- Upper shell of a juicer's base: carries jug, drive and a tall shaft bearing. Datum: shaft axis, z 0 at the jug's seat, x to the handle.
- Jug: seat to radius 69.5, skirt bore radius 67.1. Two opposite lugs, inner radius 65.3, 2.85 high, 19° long, locked from 257° after a 21° clockwise turn; notches 0.85 deep at 262°. Floor underside z 6, rising at 25° inside radius 36 to a tube round the tower, inner radius 15, narrowing to 14.1 at its top, z 95.
- Bush 6 × 8 × 8. The spindle over it, pressed down, leaves radius 6.2 from z 64 up to z 86, and widens below to radius 11 at its foot, z 57.5.
- Output gear: 56.4 mm across; its web must stop rising at z 1.5.
- Gear pin: 5 mm at (20.7, −27.6), top z 3. The gear on it: 34.7 mm across up to z −7.7, then 16.6 mm up to z 0.3.
- Motor pinion: 13.3 mm across, on a 4 mm shaft at (0, −36), both ending at z −6.7; the shell must keep it from climbing off.
- Gear plate screws: (−30, −47), (44, −12), (−12, 36); bottom cover screws: radius 57, every 90° from 45°. All bosses 6.5 mm, ending at z −8.5.
- Bottom cover spigot: radius 67.2, top z −35.
- Steel band: bore 138.2, z −38.8 to −2.5, notch 6 × 4 at the back.
- Loads: 40 N sideways at z 138; 1.2 N m on the jug.
- Mains inside, juice outside; 200,000 yearly.

Mains parts under dripping juice ask for a closed, flame-retardant shell, so deck, wall and tower are one ABS V0 moulding.

The sideways push acts far above the deck. The tower therefore grows out of a 25° flare that starts at radius 36, with twelve 1.2 mm ribs under the deck. The bush presses into a 7.92 mm seat at the top, z 76 to 84, on a shoulder. A ring under the tower's foot stops the gear's web.

Each lug drops through a gap and turns under a ledge 2.2 mm thick. A springy pawl, freed by a 1.4 mm slit, clicks into its notch. The bump leads in at 30° and holds at 62°, so locking is easier than release. Two side slides form the grooves, and a closed wall behind each pawl keeps juice out.

The outer wall laps outside the spigot by 3.7 mm and separates the wiring from the band. Eight ribs centre the band with 0.02 mm of play, and a key fills its notch.

The part in FreeCAD (millimetres):

```python
"""Housing. Its z 0 is the jug's seat, but the result is turned 14.5 degrees anticlockwise from the brief's x, seen from above.

Constants named Z_ are heights above the table, which lies 52 mm below the jug's seat.
"""

import FreeCAD as App
import Part
from FreeCAD import Vector
from math import acos, cos, degrees, radians, sin, tan

DRAFT = 0.6
WALL, THIN = 2, 1.6
PLAY = 0.3
PILOT_D = 2.3
BOSS_D = 6.5
BASE_R = 69.5
Z_BAND = 13
BAND_H = 36.3
BAND_T = 0.4
BAND_PLAY = 0.2
KEY_W, KEY_H, BAND_RIBS = 6, 4, 8  # the band is keyed at its seam, and centred on ribs between which an elastic glue beds it
LIP_H = 2.5
Z_JUG = Z_BAND + BAND_H + BAND_PLAY + LIP_H
STROKE, OVERRUN = 3, 1.5  # the cone's travel, and the room beyond it for sag and tolerances
SEAT_R = BASE_R - BAND_T - 0.15  # the housing's wall behind the band
SPIGOT_R = 67.2
POSTS = 4
POST_R = 57
Z_BOSS = 43.5
PINION_TEETH, WHEEL_TEETH, OUTPUT_TEETH = 14, 42, 55  # 11.8 to 1: 750 rpm at the motor, 64 at the cone
FAST_M = 0.8
SLOW_M = 1
FAST_A, SLOW_A = FAST_M * (PINION_TEETH + WHEEL_TEETH) / 2, SLOW_M * (PINION_TEETH + OUTPUT_TEETH) / 2
MOTOR_R = 36
MOTOR_AT = 270
ROTOR_D = 4
IDLER_AT = MOTOR_AT + degrees(acos((MOTOR_R**2 + SLOW_A**2 - FAST_A**2) / (2 * MOTOR_R * SLOW_A)))
Z_PLATE = 38
PLATE_SCREWS = [(-30, -47), (44, -12), (-12, 36)]
Z_PINION, PINION_H, KEEPER_D = Z_PLATE + 0.3, 7, 7.5
Z_IDLER, WHEEL_H, IDLER_PINION_H, WEB_T = Z_PLATE + 0.8, 5.5, 8, 2.2
PIN_D = 5
PIN_L = 18
Z_PIN = Z_PLATE - 1
PIN_BOSS_D = 9
Z_OUTPUT = Z_IDLER + WHEEL_H + STROKE + OVERRUN
OUTPUT_H = 7
Z_WEB = Z_OUTPUT + 2.5
BUSH_D = 8
BUSH_L = 8
GRIP = 0.08
DECK_R, DECK_H = 66.8, 5.5
TOWER_R, WAIST_R, TOWER_H, NECK_R, NECK_H = 13, 9.2, 58, 5.8, 84
FLARE_R, FLARE_SLOPE = 36, 25  # the cone that braces the tower against a sideways push
DECK_RIBS, DECK_RIB_T, DECK_RIB_LOW, DECK_RING_R = 12, 1.2, -5.5, SLOW_M * OUTPUT_TEETH / 2 + 2  # ribs under it, and a ring round the gear
LUG_AT, LUG_ARC, LUG_R, LUG_H, LOCK_TURN = 257, 19, 65.3, 3, 21
CLICK_AT, CLICK, CLICK_LEAD, CLICK_HOLD = 262, 0.75, 30, 62  # the bump's height, and its flanks for locking and for holding
PAWL_ROOT, PAWL_END, PAWL_R, PAWL_T, PAWL_SLIT, PAWL_LOW = 247, 264, 63.1, 2.95, 1.4, 1  # the springy part of the deck's edge
HOUSING_AT = (PAWL_ROOT + PAWL_END) / 2 - 270  # the housing's own y axis runs through both pawls
SEAM_AT = 285  # whole turns start inside a deck rib, at a gap for the lugs, so that their seams split no face

ORIGIN, Z_AXIS = Vector(0, 0, 0), Vector(0, 0, 1)


def polar(r, angle):
    return r * cos(radians(angle)), r * sin(radians(angle))


def lean(height, angle=DRAFT):
    return abs(height) * tan(radians(angle))


MOTOR_XY, IDLER_XY = polar(MOTOR_R, MOTOR_AT), polar(SLOW_A, IDLER_AT)
POST_XY = [polar(POST_R, (k + 0.5) * 360 / POSTS) for k in range(POSTS)]


def outline(*corners):
    """A closed wire through corners (u, v) or (u, v, radius)."""
    points = [Vector(c[0], c[1], 0) for c in corners]
    joints = []
    for k, corner in enumerate(corners):
        point = points[k]
        if len(corner) == 2:
            joints.append((point, point, None))
            continue
        radius = corner[2]
        back = (points[k - 1] - point).normalize()
        on = (points[(k + 1) % len(points)] - point).normalize()
        half = back.getAngle(on) / 2
        first, last = point + back * (radius / tan(half)), point + on * (radius / tan(half))
        middle = point + (back + on).normalize() * (radius / sin(half) - radius)
        joints.append((first, last, Part.Arc(first, middle, last).toShape()))
    edges = []
    for k, (first, last, arc) in enumerate(joints):
        edges.append(Part.LineSegment(joints[k - 1][1], first).toShape())
        if arc:
            edges.append(arc)
    return Part.Wire(edges)


def turned(*corners, start=SEAM_AT, angle=360):
    """An outline of corners (r, z) or (r, z, radius), revolved about z."""
    profile = Part.Face(outline(*corners)).rotated(ORIGIN, Vector(1, 0, 0), 90)
    return profile.rotated(ORIGIN, Z_AXIS, start).revolve(ORIGIN, Z_AXIS, angle)


def post(d, root, tip, spots=((0, 0),)):
    """Drafted bosses or core pins along z, d across at their tips."""
    return Part.makeCompound([
        Part.makeCone(d / 2 + lean(tip - root), d / 2, abs(tip - root), Vector(x, y, root), Vector(0, 0, tip - root))
        for x, y in spots
    ])


def rib(length, width, root, tip):
    """A drafted rib or core blade along z, length by width at its tip."""
    more = 2 * lean(tip - root)
    ends = []
    for l, w, z in ((length + more, width + more, root), (length, width, tip)):
        x, y = l / 2, w / 2
        ends.append(Part.makePolygon([Vector(-x, -y, z), Vector(x, -y, z), Vector(x, y, z), Vector(-x, y, z), Vector(-x, -y, z)]))
    return Part.makeLoft(ends, True, True)


def sector(inner, outer, tip, root, start, end):
    """A part of a ring about z, between two angles; the radii hold at the height tip, and it is drafted from there."""
    more = lean(root - tip)
    return turned((inner, tip), (outer, tip), (outer + more, root), (inner - more, root), start=start, angle=end - start)


def around(part, count, radius=0, start=0):
    """Copies of a part, spread evenly about z."""
    shape = part.translated(Vector(radius, 0, 0))
    return Part.makeCompound([shape.rotated(ORIGIN, Z_AXIS, start + k * 360 / count) for k in range(count)])


def on_flare(r, foot):
    """A point (r, z) on a cone parallel to the tower's flare, which leaves the level at the height foot."""
    return r, foot + lean(FLARE_R - r, FLARE_SLOPE)


def click(inset=0):
    """The pawl's bump seen from above, with its crest and flanks moved inwards by inset."""
    crest, depth = LUG_R + CLICK - inset, CLICK + 1
    hold, lead = -1.2 + lean(inset, CLICK_HOLD / 2), -0.4 - lean(inset, CLICK_LEAD / 2)
    return outline(
        (crest - depth, hold - lean(depth, 90 - CLICK_HOLD)), (crest, hold, 0.3 - inset),
        (crest, lead, 0.5 - inset), (crest - depth, lead + lean(depth, 90 - CLICK_LEAD)),
    )


def deck_ribs(over_idler):
    # They keep the tower upright under an askew press, and step round the gears
    blade = rib(BASE_R - TOWER_R, DECK_RIB_T, 3 * DECK_H, DECK_RIB_LOW)
    return (
        around(blade, DECK_RIBS, (TOWER_R + BASE_R) / 2 - 1, 180 / DECK_RIBS)
        .cut(post(2 * DECK_RING_R, DECK_RIB_LOW, Z_OUTPUT + OUTPUT_H + 1 - Z_JUG))
        .fuse(sector(DECK_RING_R, DECK_RING_R + DECK_RIB_T, DECK_RIB_LOW, 2 * DECK_H, SEAM_AT, SEAM_AT + 360))
        .cut(post(SLOW_M * PINION_TEETH + 5, DECK_RIB_LOW, over_idler + 0.5, [IDLER_XY]))
    )


under, low, stop = DECK_H - WALL, Z_BAND + PLAY - Z_JUG, Z_WEB + WEB_T - Z_JUG
groove_r, boss_end, keeper_end = LUG_R - PLAY, Z_BOSS - Z_JUG, Z_PINION + PINION_H + 0.7 - Z_JUG
seat, seat_end, crest = (BUSH_D - GRIP) / 2, NECK_H - BUSH_L, BASE_R - BAND_T - 0.02
pin_boss_end, entry = Z_IDLER + WHEEL_H + IDLER_PINION_H + PLAY - Z_JUG, LUG_AT + LOCK_TURN

housing = turned(
    (0, low), (SEAT_R - 0.45, low), (SEAT_R, -LIP_H), (BASE_R, -LIP_H), (BASE_R, 0, 0.5), (DECK_R, 0), (DECK_R - 0.1, DECK_H, 0.5),
    (FLARE_R, DECK_H, 4), (*on_flare(TOWER_R - 0.3, DECK_H), 2), (WAIST_R, TOWER_H, 2), (NECK_R, TOWER_H + 4, 2),
    (NECK_R - 0.25, NECK_H, 0.3), (0, NECK_H),
)

# Ribs with a lead-in, which centre the band with 0.02 mm of play, and its key
crush_rib = rib(1, 1, -LIP_H, low).rotated(ORIGIN, Z_AXIS, 45)
crush_ribs = turned((0, -LIP_H), (crest, -LIP_H), (crest, low + 4), (SEAT_R - 0.6, low + 1), (0, low + 1)).common(
    around(crush_rib, BAND_RIBS, crest - 0.7, HOUSING_AT)
)
key = rib(KEY_W - 0.3, 1.1, -LIP_H, 0.2 - LIP_H - KEY_H).translated(Vector(0, BASE_R - 0.7, 0))
housing = housing.fuse(crush_ribs).fuse(key)

# Inside: the bush's seat, the ring that stops the shaft's rise, screw bosses, the gear pin's seat and a keeper over the pinion
room = turned(
    (0, NECK_H), (seat + 0.3, NECK_H), (seat, NECK_H - 0.6), (seat, seat_end), (NECK_R - 2.3, seat_end), (NECK_R - 2.15, TOWER_H + 3),
    (WAIST_R - WALL, TOWER_H - 1), (TOWER_R - 2.4, DECK_H + 10), (TOWER_R - WALL, stop), (TOWER_R - 0.4, stop),
    (*on_flare(TOWER_R - 0.2, under - 0.2), 0.5), (FLARE_R - 0.4, under, 4), (groove_r - THIN, under, 0.8),
    (groove_r - THIN + 0.1, -WALL), (SEAT_R - 2.2, -WALL, 0.8), (SPIGOT_R + 0.2, low), (0, low),
).cut(deck_ribs(pin_boss_end))
for spots, d, end in ((POST_XY + PLATE_SCREWS, BOSS_D, boss_end), ([IDLER_XY], PIN_BOSS_D, pin_boss_end), ([MOTOR_XY], KEEPER_D, keeper_end)):
    room = room.cut(post(d, 2 * DECK_H, end, spots))
# the closed wall behind each pawl
room = room.cut(around(sector(PAWL_R - PAWL_SLIT - THIN, groove_r, -WALL, DECK_H, PAWL_ROOT - 1.5, PAWL_END + 2.5), 2))

housing = (
    housing.cut(room)
    .cut(post(PILOT_D - 0.1, boss_end, under, POST_XY + PLATE_SCREWS))
    .cut(post(PIN_D + 0.1, pin_boss_end, Z_PIN + PIN_L + 0.5 - Z_JUG, [IDLER_XY]))
    .cut(post(ROTOR_D + 0.5, keeper_end, under, [MOTOR_XY]))
)

# Bayonet: a gap to enter by, a groove under a ledge, and a pawl that stops the lug and clicks into its notch
bump = Part.makeLoft([click(), click(lean(DECK_H)).translated(Vector(0, 0, DECK_H))], True, True).rotated(ORIGIN, Z_AXIS, CLICK_AT)
ledge = sector(groove_r - 1, BASE_R + 1, LUG_H + PLAY, 2 * DECK_H, PAWL_END - 1, entry - 0.5)
groove = sector(groove_r, BASE_R, 0, DECK_H, PAWL_END, entry + LUG_ARC + 0.3).cut(ledge)
housing = (
    housing.cut(around(groove, 2))
    .cut(around(sector(groove_r, BASE_R, 0, DECK_H, LUG_AT - 0.18, PAWL_END + 1), 2))
    .cut(around(sector(PAWL_R + PAWL_T, BASE_R, 0, DECK_H, PAWL_ROOT, LUG_AT - 3), 2))
    .fuse(around(bump, 2))
    .cut(around(sector(PAWL_R - PAWL_SLIT, PAWL_R, 0, DECK_H, PAWL_ROOT, PAWL_END + 1), 2))
    .cut(around(sector(PAWL_R - 0.5, BASE_R, 0, DECK_H, PAWL_END, PAWL_END + 1), 2))
    .cut(around(sector(PAWL_R - 0.5, BASE_R, 0, PAWL_LOW, PAWL_ROOT, PAWL_END + 0.5), 2))
    .removeSplitter()
)

result = housing.rotated(ORIGIN, Z_AXIS, -HOUSING_AT)
Part.show(result)
```
